Please design the fork of a small swivel castor under the nose of a robot vacuum. It carries the front wheel, trails behind its stem, and must help the wheel onto door sills up to 12 mm high.

Take the stem's axis and the floor as datums. The stem is a 4 mm steel pin with a flat head, pushed up from below; it turns with the fork in a plain 4.3 mm hole of the ABS chassis, chamfered to 5 mm at its mouth. The fork's top bears on the chassis at 27 mm, inside a round well 42 mm across. The roller is 20 mm in diameter and 16 mm wide, on a 3 x 24 mm steel axle. The axle lies 10 mm above the floor and 7 mm behind the stem.

Usually it carries about 5 N, but the whole 30 N when someone sets the robot down nose first. There is no grease, and there is plenty of hair and grit. Keep at least 3 mm off the floor. 100,000 a year.

The fork swivels dry on ABS, so I mould it in acetal, which slides well on it. Only a 9 mm round face on top touches the chassis. Under 30 N its 44 mm² of contact see 0.7 MPa on average, while the stem takes the tilt from the 7 mm trail. The small radius keeps the swivel friction low.

Two cheeks, 3 mm thick at the foot, hold the axle in 2.98 mm holes, a light press. At 30 N the axle bears with 30 / (2 x 3 x 3) = 1.7 MPa. The roller has about 0.3 mm a side.

The cheeks also do the climbing. Their lower edge is 4 mm off the floor and rises forward to 12 mm at about 30 degrees, so a 12 mm sill lifts the fork by about 8 mm and leaves the roller a step of only 4 mm.

A 2 mm plate joins the cheeks. Its skirt, 39.6 mm across, leaves about 1 mm to the well and keeps most hair out. The stem presses into 5 mm of hub. Everything draws vertically except the axle holes, which a side pin forms.

The model, in CadQuery:

```python
"""Castor fork."""

import cadquery as cq

PRESS = 0.02
HANDS = (1, -1)  # left, right
CASTOR_ROOF = 27
CASTOR_D, CASTOR_W, CASTOR_PIN_D, TRAIL, STEM_D, STEM_Z = 20, 16, 3, 7, 4, 22

top, axle, cheek = CASTOR_ROOF - 1, (-TRAIL, CASTOR_D / 2), CASTOR_W / 2 + 0.35
stem_r, lead = STEM_D / 2 - PRESS, 0.3

# roof, skirt and stem boss, with the stem's hole and its lead-in
body = (
    cq.Workplane("XZ")
    .polyline([
        (stem_r, STEM_Z + lead), (stem_r + lead, STEM_Z), (4.2, STEM_Z), (4.3, top - 2),
        (17.6, top - 2), (17.8, 14), (19.8, 14), (19.6, top),
        (4.5, top), (4.5, CASTOR_ROOF), (stem_r, CASTOR_ROOF),
    ])
    .close()
    .revolve(360, (0, 0), (0, 1))
    .edges(cq.selectors.RadiusNthSelector(-2))  # the roof's outer rim
    .fillet(1.5)
)

# the cheeks are ramps that lift the roller onto a step
side = (
    cq.Workplane("XZ")
    .polyline([(-15, top - 1), (-15, 14), (-11.5, 4), (1.5, 4), (15, 12), (15, top - 1)])
    .close()
    .extrude(15, both=True)
    .edges("|Y").edges("<Z")
    .fillet(4)
)
cheeks = (
    cq.Workplane("XY", origin=(0, 0, 3))
    .pushPoints([(0, hand * (cheek + 1.5)) for hand in HANDS])
    .rect(32, 3)
    .extrude(top - 1 - 3, taper=-0.55)
    .intersect(side)
)

pin = cq.Workplane("XZ").moveTo(*axle).circle((CASTOR_PIN_D - PRESS) / 2).extrude(15, both=True)

result = body.union(cheeks).cut(pin)
```
